- Keeps a thin metal flange from curling and peeling off a ceramic disc as the two heat and cool.
- Datum: the flange's free face. The flange is Ø91 × 0.8 and grows by about 6×10⁻⁶/K; its other face is brazed to the disc, which grows by about 5×10⁻⁶/K.
- A Ø69.6 tube rises from the flange's inner edge. Its 1.5 mm bend radius runs out at Ø72.6.
- A cooled metal ring hangs 7.65 mm above the datum and must not be touched.
- 20 to 500 °C, in vacuum with stray argon plasma; joined at 850 °C.
- One per chuck, 200 a year.

A flange brazed on one face only is pulled on that face only, and it bends. Brazing the disc's own material, aluminium nitride, to the other face balances the pull.

The ring is 6 mm thick against the flange's 0.8, so it is much the stiffer of the two. With a 0.05 braze joint it ends 1.6 mm below the cooled ring.

Its bore is Ø72 with 0.5 chamfers. The flat face therefore starts at Ø73, just outside the bend, and supports the flange almost from its root. The outside is Ø88.5. The chamfers also ease the brittle edges. The ring is pressed isostatically, fired, and ground flat on its faces for an even joint.

CAD program (CadQuery, mm):

```python
"""Relief ring."""

import cadquery as cq

RELIEF_D, RELIEF_H, RELIEF_EDGE = 88.5, 6, 0.5
RELIEF_BORE = 72  # backs the flange right up to its bend

result = (
    cq.Workplane("XY")
    .circle(RELIEF_D / 2)
    .circle(RELIEF_BORE / 2)
    .extrude(RELIEF_H)
    .edges("%CIRCLE")
    .chamfer(RELIEF_EDGE)
)
```
